- Lower body of a survey quadcopter; joins rotor frame, legs, battery and sensor head. Damp, dripping forest; 60 a year.
- Datum: rotors' centre at ground level; x rearward, z up, mm.
- Cover: meets at z 231; M3 each side at x/z −96/215, −20/220, 116/218.
- Rotor frame, lowered in: underside z 213.5, M3 at (±76, 0), (0, ±41). Four 28 mm arms leave diagonally, rising 5°; they meet the body 92 mm from the centre, axes at z 230, and only their 16 mm spars run on inside.
- Legs: faces y ±54.5, M3 at x −6 and 38, z 203; ledges z 190; 52 N per front leg.
- Nose bracket: face x −108, M3 at y ±20, z 210 and 223; carries 30 N at x −155. Isolator at (−92, 0), z 202.
- Battery, from the rear, 36 N: top z 176; runners x −22 to 99.5, z 179.6 to 182.4, stems to y ±30.4, hooks to ±34, with blocks out to ±38 behind them; catches x 40 to 48, z 168 to 172, out to y ±39.9.
- Battery socket: M3 at y ±17.5, z 162, face x −38.5.
- Radio receiver, 22 x 34 x 7, in the tail.
- Speed controllers, on the rotor frame: cooled by air through the body.
- Stick antenna, on the rear left arm: its 1.2 mm lead enters the left side at x 82, z 217.

Nearly every neighbour hangs on this shell, so rails, posts, socket hanger and receiver shelf should be one piece. Sintered PA12 gives these undercuts without a mould.

The walls are 1.6 mm. The front wall is 3 mm because the head's 30 N acts 47 mm ahead of it: 1.4 N m over screws 13 mm apart, or about 54 N on each upper screw. Threads are brass inserts in 8.4 mm bosses. Holes of 6.4 mm through tail and ribs let a straight driver reach the nose screws while the rotor frame is out; once it is in, its clamps and their bolts bar the way.

The battery rails leave 0.4 mm of play beside the runners. Their mouths flare 3 mm sideways and 2.4 mm downward over the last 12 mm, so the battery finds its way in. Each leg arch's ledge bears on the lower edge of a land in the side wall, which takes landing load off the two screws. Water leaves by 4 mm drains between the ribs.

The model, in build123d:

```python
"""Hull."""

import functools
import math
from bisect import bisect
from itertools import accumulate
from build123d import *

SIDES = (1, -1)
M3_CLEAR = 3.4
M3_HEAD_ROOM = 6.4
DRAIN_D = 4
INSERT_D = 4
INSERT_HOLE = 7
BOSS_D = 8.4
MOTOR_OFFSET, DIHEDRAL = 240, 5  # each motor from the centre in x and in y; the arms' rise
HUB_Z, CLAMP_R = 226, 44  # where a spar passes its clamp
ARM_LENGTH = (MOTOR_OFFSET * math.sqrt(2) - CLAMP_R) / math.cos(math.radians(DIHEDRAL))
ROTORS = [("front right", 135, 1, 1, 10), ("front left", 225, 1, -1, 65), ("rear left", 315, -1, 1, 5), ("rear right", 45, -1, -1, 115)]
ARM_JOINT_R, ARM_JOINT_GAP = 92, 0.4  # where the arm meets the body's shoulder
SPAR_D = 16
NOSE_X, SEAM_Z, WALL, FRONT_WALL = -108, 231, 1.6, 3
BODY = [(NOSE_X, -38, 38, 203, 252, (3, 6), 228), (-80, -49, 49, 202, 260, (3.6, 6), 228), (-50, -54, 54, 191, 263, (4, 6), 228),
        (-24, -54, 54, 185, 263, (4, 6), 228), (64, -54, 54, 185, 263, (4, 6), 228), (112, -52, 52, 186, 257, (4, 6), 228),
        (134, -45, 45, 196, 253, (3.6, 5), 228)]
TAIL_X, TAIL_EDGE = BODY[-1][0], 8
SHOULDER = [(-292, -23, 23, -17, 17, 2.6, 0), (-270, -18, 18, -15, 15, 2.6, 0), (-244, -14, 14, -13.7, 13.7, 2.6, 0)]
COVER_SCREWS = [(-96, 215, 37.5, 45), (-20, 220, 51.5, 56), (116, 218, 45.5, 53)]  # x, z, inner and outer face of the boss
PLATE_T, PLATE_POSTS = 1.5, [(76, 0), (-76, 0), (0, 41), (0, -41)]
CLAMP = (22, 28, 22)
LOWER_PLATE_Z = HUB_Z - CLAMP[2] / 2 - PLATE_T
RECEIVER, RECEIVER_AT, SHELF_HALF = (22, 34, 7), (117, 0, 227), 15  # on a shelf in the tail, open to the hand under the cover
DRAINS = [(-79, 9), (12, 0), (60, 0), (86, 0)]  # at the lowest point of each bay between the ribs
VENT, VENT_PITCH = (2.4, 14), 6
STICK_CABLE_AT = (82, 217)
PAD_Y = 54.5
PAD_X = (-20, 70)
PAD_Z = (190, 212)
ARCH_SCREWS = [(-6, 203), (38, 203)]
CASE_HALF = 38
CASE_Z = (100, 176)
RAIL_Y, RAIL_Z, RAIL_X, RAIL_PLAY = (28, 30.4, 34, 38.4), (179.6, 182.4), (-22, 98), 0.4
RAIL_MOUTH = (12, 3, 2.4)
LATCH_X = 42
LATCH_WIDTH = 12
LATCH_Z = (143, 172)
BARB_SIZE = (8, 4)
LATCH_PLAY, OVERTRAVEL, RAIL_STOP = 0.3, 0.4, 3  # behind the barb; ahead of the runners; the stop's length
KEEPER = [(-12, 0), (11, 0), (14, 1.4), (14, 2.4), (-12, 2.4)]  # in plan, with its lead-in
PLUG_Z = 162
SOCKET_X = -17
SOCKET_LENGTH = 20
CUP = (6, 8)
SOCKET_EAR, SOCKET_SCREW_Y, FLOAT_GROMMET = (13, 2), 17.5, (4.5, 8, 11, 1.5)  # ear: width, thickness; grommet: bore, groove, rim, rim's thickness
HANGER_X, HANGER_T = SOCKET_X - SOCKET_LENGTH - FLOAT_GROMMET[3], 3
HANGER_HALF, HANGER_RIB_Z, HANGER_FRONT, HANGER_WINDOW = 13, 203, -59, (19, 9.5)  # the window passes the leads' XT60 plug
NOSE_SCREWS = [(y, z) for y in (-20, 20) for z in (210, 223)]
ISOLATORS = [(-197, 0), (-152, 46), (-152, -46), (-92, 0)]
ISOLATOR_Z = (176, 202)
PAD_T = 4
OUTRIGGER_WIDTH = 14
HEAD_TOP = 174
ADD, CUT, KEEP = Mode.ADD, Mode.SUBTRACT, Mode.INTERSECT
ON_AXIS = ((0, 0),)


def rounds(d, start, end, spots=ON_AXIS, plane=Plane.XY, mode=ADD):
    """Bosses or holes of diameter d from start to end along the plane's normal."""
    with Locations(*[plane.location * Pos(x, y, (start + end) / 2) for x, y in spots]):
        Cylinder(d / 2, abs(end - start), mode=mode)


def slab(size, start, end, spots=ON_AXIS, radius=0, plane=Plane.XY, mode=ADD):
    """Pads or pockets with a rectangular outline, from start to end along the plane's normal."""
    with BuildSketch(plane.offset(min(start, end))) as outline:
        with Locations(*spots):
            RectangleRounded(*size[:2], radius) if radius else Rectangle(*size[:2])
    extrude(outline.sketch, amount=abs(end - start), dir=plane.z_dir, mode=mode)


def bar(x, y, z, mode=ADD):
    """A block between two limits on each axis."""
    slab((abs(x[1] - x[0]), abs(y[1] - y[0])), *z, [(sum(x) / 2, sum(y) / 2)], mode=mode)


def prism(outline, start, end, plane=Plane.XY, mode=ADD):
    """A polygon drawn out from start to end along the plane's normal."""
    with BuildSketch(plane.offset(min(start, end))) as section:
        Polygon(*outline, align=None)
    extrude(section.sketch, amount=abs(end - start), dir=plane.z_dir, mode=mode)


def tapered(*stations):
    """A ruled solid along x through outlines of (y, z); each station is x and its outline."""
    return Solid.make_loft([Wire.make_polygon([(x, y, z) for y, z in outline]) for x, outline in stations], ruled=True)


def both(*limits):
    """A pair of limits on the one side and on the other."""
    return [tuple(s * v for v in limits) for s in SIDES]


def section(x, y0, y1, z0, z1, above, below, mid):
    """A superelliptic outline across x."""
    y, half, edges = (y0 + y1) / 2, (y1 - y0) / 2, []
    turns = [k * math.pi / 400 for k in range(401)]
    for high, power in ((z1 - mid, above), (z0 - mid, below)):
        rise = [abs(math.sin(t)) ** (2 / power) if 0 < k < 400 else 0 for k, t in enumerate(turns)]
        fine = [Vector(x, y + half * math.copysign(abs(math.cos(t)) ** (2 / power), math.cos(t)), mid + high * r) for t, r in zip(turns, rise)]
        run = [0, *accumulate((b - a).length for a, b in zip(fine, fine[1:]))]
        spots = [(bisect(run, s := run[-1] * k / 12) - 1, s) for k in range(1, 12)]
        points = [fine[0], *(fine[i] + (fine[i + 1] - fine[i]) * ((s - run[i]) / (run[i + 1] - run[i])) for i, s in spots), fine[-1]]
        ways = [Vector(0, 0, way * high).normalized() * (run[-1] / 12) for way in SIDES]
        edges.append(Edge.make_spline(points, ways, parameters=list(range(13)), scale=False))
    return Wire(edges)


def even(rows, steps, count):
    """Rows at even steps, on curves that pass through the given ones without overshoot."""
    rates = [[(v - u) / h for u, v in zip(a, b)] for a, b, h in zip(rows, rows[1:], steps)]
    slopes = [rates[0], *([2 * p * q / (p + q) if p * q > 0 else 0 for p, q in zip(a, b)] for a, b in zip(rates, rates[1:])), rates[-1]]
    out = []
    for i in range(count):
        s, k = i * sum(steps) / (count - 1), 0
        while k < len(steps) - 1 and s > steps[k]:
            s, k = s - steps[k], k + 1
        t, h = s / steps[k], steps[k]
        out.append([(1 + 2 * t) * (1 - t) ** 2 * a + t * (1 - t) ** 2 * h * p + t * t * (3 - 2 * t) * b + t * t * (t - 1) * h * q
                    for a, b, p, q in zip(rows[k], rows[k + 1], slopes[k], slopes[k + 1])])
    return out


def body(rows, wall=0, edge=0, inset=(0, 0), count=12):
    """A smooth solid along x. With wall: the room inside it, its ends inset; edge: the radius round its far end."""
    rows = [(*r[:5], *(r[5] if isinstance(r[5], tuple) else (r[5], r[5])), r[6]) for r in rows]
    near = [(rows[max(k - 1, 0)], rows[min(k + 1, len(rows) - 1)]) for k in range(len(rows))]
    rows = [[r[0], *(r[i] + wall * math.hypot(1, (b[i] - a[i]) / (b[0] - a[0])) * (1 if i % 2 else -1) for i in range(1, 5)), *r[5:]]
            for r, (a, b) in zip(rows, near)]
    rows[0][0] += inset[0]
    rows[-1][0] -= inset[1]
    if edge:
        x, y0, y1, z0, z1, *rest = rows.pop()
        for angle in map(math.radians, (0, 20, 40, 60, 75)):
            e = edge * (1 - math.cos(angle))
            rows.append([x - edge * (1 - math.sin(angle) / math.sin(math.radians(75))), y0 + e, y1 - e, z0 + e, z1 - e, *rest])
    steps = [math.hypot(b[0] - a[0], max(abs(v - u) for u, v in zip(a[1:5], b[1:5]))) for a, b in zip(rows, rows[1:])]
    return Solid.make_loft([section(*r) for r in even(rows, steps, count)])


def clamp_frame(bearing):
    return Rot(0, 0, bearing) * Pos(CLAMP_R, 0, HUB_Z)


def arm_frame(bearing):
    return clamp_frame(bearing) * Rot(0, -DIHEDRAL, 0) * Pos(ARM_LENGTH, 0, 0)


ARM_JOINT = Plane(arm_frame(0).inverse() * Plane.YZ.offset(ARM_JOINT_R).location)
SOCKET_SCREWS = [(s * SOCKET_SCREW_Y, PLUG_Z) for s in SIDES]


@functools.cache
def fuselage():
    """The closed shell with its four shoulders, from which hull and cover are cut."""
    with BuildPart() as shoulder:
        add(body(SHOULDER, count=6))
        split(bisect_by=ARM_JOINT.offset(-ARM_JOINT_GAP), keep=Keep.BOTTOM)
    with BuildPart() as room:
        add(body(SHOULDER, WALL, inset=(2, 8), count=6))
        rounds(SPAR_D + 1, SHOULDER[1][0], SHOULDER[2][0], plane=Plane.YZ)
    with BuildPart() as shell:
        add(body(BODY, edge=TAIL_EDGE, count=40))
        add([arm_frame(r[1]) * shoulder.part for r in ROTORS])
        add(body(BODY, WALL, TAIL_EDGE - WALL, (FRONT_WALL, WALL), 40), mode=CUT)
        add([arm_frame(r[1]) * room.part for r in ROTORS], mode=CUT)
    return shell.part


@functools.cache
def mid_wall():
    """What bosses and ribs are trimmed to, so that they end within the wall."""
    return body(BODY, WALL / 2, TAIL_EDGE - WALL / 2, (FRONT_WALL / 2, WALL / 2), 40)


def rail_channel(wider=0, lower=0):
    """The section of the room that both runners need."""
    stem, hook, lip = RAIL_Y[1] + RAIL_PLAY + wider, RAIL_Y[2] + RAIL_PLAY + wider, RAIL_Z[0] - lower
    side = [(stem, CASE_Z[1]), (stem, lip), (hook, lip), (hook, SEAM_Z)]
    return side + [(-y, z) for y, z in side[::-1]]


floor, stop, low = BODY[3][3], RAIL_X[0] - OVERTRAVEL, PLUG_Z - SOCKET_EAR[0] / 2
shelf_x, shelf_z = RECEIVER_AT[0] - RECEIVER[0] / 2, RECEIVER_AT[2] - WALL
with BuildPart() as inside:  # posts, ribs, bosses and the receiver's shelf
    rounds(BOSS_D, floor - 1, LOWER_PLATE_Z, PLATE_POSTS)
    slab((WALL, 2 * PAD_Y), floor - 1, LOWER_PLATE_Z - 4, PLATE_POSTS[:2])
    for y in both(HANGER_HALF - WALL, HANGER_HALF):  # they take the battery plug's push
        bar((PLATE_POSTS[1][0], 0), y, (floor - 1, HANGER_RIB_Z))
    bar((shelf_x, TAIL_X), (-SHELF_HALF, SHELF_HALF), (shelf_z, RECEIVER_AT[2]))
    for y in both(1.5 * VENT_PITCH - WALL / 2, 1.5 * VENT_PITCH + WALL / 2):
        prism([(shelf_x, shelf_z), (TAIL_X, shelf_z - VENT[1]), (TAIL_X, shelf_z)], *y, Plane.XZ)
    add(mid_wall(), mode=KEEP)
with BuildPart() as rails:  # for the battery, each with a flared mouth and an end stop
    for y in both(RAIL_Y[0], RAIL_Y[3]):
        bar((stop - RAIL_STOP, RAIL_X[1]), y, (CASE_Z[1] + RAIL_PLAY, floor + 4))
    add(mid_wall(), mode=CUT)
    add(tapered((stop, rail_channel()), (RAIL_X[1] - RAIL_MOUTH[0], rail_channel()), (RAIL_X[1], rail_channel(*RAIL_MOUTH[1:]))), mode=CUT)
with BuildPart() as fittings:
    # Lands for the leg arches, and bosses for the cover's screws
    for s in SIDES:
        slab((PAD_X[1] - PAD_X[0], PAD_Z[1] - PAD_Z[0]), s * (PAD_Y - 2.5), s * PAD_Y, [(sum(PAD_X) / 2, sum(PAD_Z) / 2)], 3, Plane.XZ)
        bar((PAD_X[0] + 3, PAD_X[1] - 3), (s * (PAD_Y - 9), s * PAD_Y), (PAD_Z[0], PAD_Z[0] + 2.5))
        rounds(BOSS_D, s * (PAD_Y - INSERT_HOLE - 1), s * PAD_Y, ARCH_SCREWS, Plane.XZ)
        for x, z, inner, outer in COVER_SCREWS:
            rounds(BOSS_D, s * inner, s * outer, [(x, z)], Plane.XZ)
    # The rails, and a keeper for each latch
    add(rails.part)
    for s in SIDES:
        prism([(LATCH_X + x, s * (RAIL_Y[3] + y)) for x, y in KEEPER], LATCH_Z[1] - 6, floor + 2.4)
    # Hanger for the battery socket, with two cheeks beside its leads, and the seat of the rear isolator
    bar((HANGER_X - HANGER_T, HANGER_X), (-HANGER_HALF, HANGER_HALF), (low, floor + 6))
    slab((2 * SOCKET_SCREW_Y + SOCKET_EAR[0], SOCKET_EAR[0]), HANGER_X - HANGER_T, HANGER_X, [(0, PLUG_Z)], 6, Plane.YZ)
    rounds(BOSS_D, HANGER_X - INSERT_HOLE - 1, HANGER_X, SOCKET_SCREWS, Plane.YZ)
    for y in both(HANGER_HALF - WALL, HANGER_HALF):
        prism([(HANGER_X, low), (HANGER_X, HANGER_RIB_Z), (HANGER_FRONT, HANGER_RIB_Z), (HANGER_FRONT, HEAD_TOP), (HANGER_X - CUP[1], low)], *y, Plane.XZ)
    rounds(OUTRIGGER_WIDTH, ISOLATOR_Z[1], ISOLATOR_Z[1] + PAD_T, ISOLATORS[3:])
with BuildPart() as holes:
    for x, z, inner, outer in COVER_SCREWS:
        rounds(M3_CLEAR, -outer, outer, [(x, z)], Plane.XZ)
    for s in SIDES:
        rounds(INSERT_D, s * (PAD_Y - INSERT_HOLE), s * PAD_Y, ARCH_SCREWS, Plane.XZ)
        slab((LATCH_WIDTH + 2 * LATCH_PLAY, BARB_SIZE[1] + 1), s * CASE_HALF, s * (RAIL_Y[3] + 3), [(LATCH_X, LATCH_Z[1] - BARB_SIZE[1] / 2)], plane=Plane.XZ)
    rounds(INSERT_D, LOWER_PLATE_Z - INSERT_HOLE, LOWER_PLATE_Z, PLATE_POSTS)
    rounds(M3_CLEAR, ISOLATOR_Z[1], ISOLATOR_Z[1] + PAD_T, ISOLATORS[3:])
    rounds(M3_CLEAR, NOSE_X, NOSE_X + FRONT_WALL, NOSE_SCREWS, Plane.YZ)
    # A straight driver reaches the nose screws through the tail and both ribs
    rounds(M3_HEAD_ROOM, NOSE_X + FRONT_WALL + 1, TAIL_X + 1, NOSE_SCREWS, Plane.YZ)
    # The ways of the battery's leads and of the stick antenna's, the drains, and the controllers' air inlets and outlets
    slab(HANGER_WINDOW, HANGER_X - HANGER_T, HANGER_X, [(0, PLUG_Z)], 1, Plane.YZ)
    slab((HANGER_X - HANGER_T - HANGER_FRONT - 1, HANGER_WINDOW[0]), floor, HANGER_RIB_Z, [((HANGER_X - HANGER_T + HANGER_FRONT) / 2, 0)], 3)
    rounds(INSERT_D, HANGER_X - INSERT_HOLE, HANGER_X, SOCKET_SCREWS, Plane.YZ)
    rounds(4, PAD_Y - 8, PAD_Y + 1, [STICK_CABLE_AT], Plane.XZ)
    rounds(DRAIN_D, floor - 1, LOWER_PLATE_Z, DRAINS)
    slab(VENT, floor + 10, LOWER_PLATE_Z - 4, [(NOSE_X + 8 + VENT_PITCH * k, 20 * s) for k in range(4) for s in SIDES], 1)
    slab(VENT, TAIL_X - 5, TAIL_X + 1, [(VENT_PITCH * k, 218) for k in range(-2, 3)], 1, Plane.YZ)
with BuildPart() as hull:
    add(fuselage())
    split(bisect_by=Plane.XY.offset(SEAM_Z), keep=Keep.BOTTOM)
    add([inside.part, fittings.part])
    add(holes.part, mode=CUT)

result = hull.part
```
